- Carries a bath pump and its hose ports under the control head, and bars vapour. 2,000 a year.
- Datum: pump axis, floor's underside; x right, y rearward, z up, in mm.
- M4 spacers below and posts above meet at (±40, 61) and (±26, −61). The chassis lies at z = 26.
- M4 pump rods: (38.3, −14.7), (−38.3, 14.7).
- Through the floor: a turning 13 mm coupling on the axis, whose seal lip runs on the underside at radius 9.2; M12 heater bushes (±12, −42); grommets for 6 mm holes (±30, −30); a 3 mm gas tube (−34, −42) from an M6 fitting on the left at y = −60, z = 15.
- Two 12.7 tubes, brazed to their bracket, drop in from above. They rise at (±27, 30) and bend rearward at radius 25.4 to z = 11.4. The bracket's M4 screws are at x = ±9, y = 74, z = 11.4. They and the M6 gas fitting hold in hardened clinch nuts, pressed into 5.4 and 8.7 mm holes.
- A silicone sponge gasket, squeezed to 4 mm between the floor and the bridge plate below, grips both tubes and seals round their slots.
- Hoses: 20 N, 65 behind y = 74.

The port tubes arrive already brazed to their bracket, so they cannot be threaded through closed holes. That shapes this part: a shallow pan whose rear wall has two 13.3 mm slots, open at the top, into which the tubes drop. In the floor they pass slots of 22 × 14 mm, as they are already bending there. The gasket below closes these slots to vapour.

Between the rear slots 40.7 mm of wall carries the hoses, and the two 5.4 mm holes for the bracket's nuts leave 29.9 mm of it: 20 × 65 = 1,300 N mm, and 1,300 / (29.9 × 1.21² / 6) = 178 MPa. The yield of 304 is about 205 MPa, so 1.21 mm sheet is enough, with 15% to spare. It also withstands the vapour.

The pan is laser cut and its four edges are bent up. Its walls end 0.2 mm below the chassis, so the weight goes through the posts and spacers and does not rock on a sheet edge.

The shaft's hole is 15 mm. That clears the coupling by 1 mm all round and leaves flat floor for the seal's lip.

The part in build123d (millimetres):

```python
"""Riser."""

import math
from build123d import *

SIDES = (1, -1)
SHEET = 1.21
PLATE = 1.9
THICK = 2.66
CLEAR = {3: 3.4, 3.5: 3.8, 4: 4.5, 6: 6.6}
CLINCH = {3: (4.2, 6.3, 1.5), 4: (5.4, 7.9, 2), 6: (8.7, 11, 4)}  # shank, body, height
PLAY = 0.2
DECK_Z = 433
BRIDGE_GAP = 2.5
RISER_GAP = 4
BRIDGE_Z = DECK_Z + THICK + BRIDGE_GAP
BRIDGE_TOP = BRIDGE_Z + PLATE
RISER_W, RISER_FRONT, RISER_REAR = 100, -69, 74
POST_L, MOTOR_PLATE = 20, 4.76
RISER_H = POST_L + MOTOR_PLATE
RISER_Z = BRIDGE_TOP + RISER_GAP
POSTS = [(s * x, y) for x, y in ((40, 61), (26, -61)) for s in SIDES]
PURGE_AT = (-60, 459)
PURGE_TUBE_D = 3
PURGE_DROP = (-34, -42)
RISER_Y = (RISER_FRONT + RISER_REAR) / 2
PORT_X = 27
PORT_Z = 455.5
PORT_SCREW_X = 9
PORT_TUBE_D = 12.7
PORT_TUBE_Y = 30
PORT_SLOT = (22, 14)
ROD_R = 41
ROD_ANGLE = -21
COUPLING_D = 13
HEATER_LEG = (12, -42)
SENSOR_X = 30
SENSOR_Y = -30
RODS = [(s * ROD_R * math.cos(math.radians(ROD_ANGLE)), s * ROD_R * math.sin(math.radians(ROD_ANGLE))) for s in SIDES]
SENSORS = [(s * SENSOR_X, SENSOR_Y) for s in SIDES]
HEATER_LEGS = [(s * HEATER_LEG[0], HEATER_LEG[1]) for s in SIDES]


def across(y):
    """The plane at y, with sketch axes x and z; its normal points to the front."""
    return Plane.XZ.offset(-y)


def block(xs, ys, zs, mode=Mode.ADD):
    """A box between the given faces, in the part being built."""
    with Locations(tuple(sum(v) / 2 for v in (xs, ys, zs))):
        Box(*(abs(v[1] - v[0]) for v in (xs, ys, zs)), mode=mode)


def pins(points, d, z0, z1, plane=Plane.XY, mode=Mode.ADD):
    """Cylinders at points of a plane, from z0 to z1 along its normal."""
    with Locations(*[plane.location * Pos(*p, (z0 + z1) / 2) for p in points]):
        Cylinder(d / 2, abs(z1 - z0), mode=mode)


def holes(points, d, z0, z1, plane=Plane.XY):
    pins(points, d, z0, z1, plane, Mode.SUBTRACT)


def rounded(points, radii):
    """The edges of a line through points, with a radius at each corner."""
    points = [Vector(*p) for p in points]
    radii = radii if isinstance(radii, list) else [radii] * len(points)
    edges, last = [], points[0]
    for before, corner, after, r in zip(points, points[1:], points[2:], radii):
        u, v = (before - corner).normalized(), (after - corner).normalized()
        half = math.radians(u.get_angle(v)) / 2
        start, end = corner + u * r / math.tan(half), corner + v * r / math.tan(half)
        if (start - last).length > 1e-6:
            edges.append(Edge.make_line(last, start))
        edges.append(Edge.make_three_point_arc(start, corner + (u + v).normalized() * (r / math.sin(half) - r), end))
        last = end
    return [*edges, Edge.make_line(last, points[-1])]


def folded(points, t, plane, inside=None):
    """The section of a bent sheet whose metal lies left of the line; bends have an inside radius of t unless given."""
    points = [Vector(*p) for p in points]
    ways = [(b - a).normalized() for a, b in zip(points, points[1:])]
    left = [Vector(-w.Y, w.X) for w in (ways[0], *ways, ways[-1])]
    other = [p + (a + b) * (t / (1 + a.dot(b))) for p, a, b in zip(points, left, left[1:])]
    inside = inside or [t] * (len(points) - 2)
    outer = [a.cross(b).Z > 0 for a, b in zip(ways, ways[1:])]
    edges = rounded(points, [r + t * o for r, o in zip(inside, outer)]) + rounded(other, [r + t * (not o) for r, o in zip(inside, outer)])
    return plane * Face(Wire([*edges, Edge.make_line(points[0], other[0]), Edge.make_line(points[-1], other[-1])]))


def pan(w, l, h, t):
    """A sheet on z = 0 with four edges bent up, closed corners and corner reliefs."""
    x, y, relief = w / 2, l / 2, 2.5 * t
    with BuildPart() as tray:
        extrude(folded([(-x, h), (-x, 0), (x, 0), (x, h)], t, Plane.XZ), y - relief, both=True)
        extrude(folded([(-y, h), (-y, 0), (y, 0), (y, h)], t, Plane.YZ), x - relief, both=True)
        for s in SIDES:
            block((-x, x), (s * y, s * (y - t)), (relief, h))
            block((s * x, s * (x - t)), (t + PLAY - y, y - t - PLAY), (relief, h))
    return tray.part


port_z = PORT_Z - RISER_Z
with BuildPart() as riser:
    with Locations((0, RISER_Y)):
        add(pan(RISER_W, RISER_REAR - RISER_FRONT, RISER_H + SHEET - PLAY, SHEET))
    with BuildSketch(across(RISER_REAR)):
        with Locations(*[(s * PORT_X, port_z + RISER_H / 2) for s in SIDES]):
            SlotCenterToCenter(RISER_H, PORT_TUBE_D + 0.6, rotation=90)
        with Locations(*[(s * PORT_SCREW_X, port_z) for s in SIDES]):
            Circle(CLINCH[4][0] / 2)
    extrude(amount=SHEET, mode=Mode.SUBTRACT)
    with BuildSketch():  # floor
        Circle(COUPLING_D / 2 + 1)
        for s in SIDES:
            with Locations((s * PORT_X, PORT_TUBE_Y + (PORT_SLOT[0] - PORT_SLOT[1]) / 2)):
                SlotOverall(*PORT_SLOT, rotation=90)
    extrude(amount=SHEET, mode=Mode.SUBTRACT)
    holes([(PURGE_AT[0], PURGE_AT[1] - RISER_Z)], CLINCH[6][0], -RISER_W, 0, Plane.YZ)
    holes(POSTS + RODS, CLEAR[4], 0, SHEET)
    holes(HEATER_LEGS, 12.5, 0, SHEET)
    holes(SENSORS, 6, 0, SHEET)
    holes([PURGE_DROP], PURGE_TUBE_D + 0.1, 0, SHEET)

result = riser.part
```
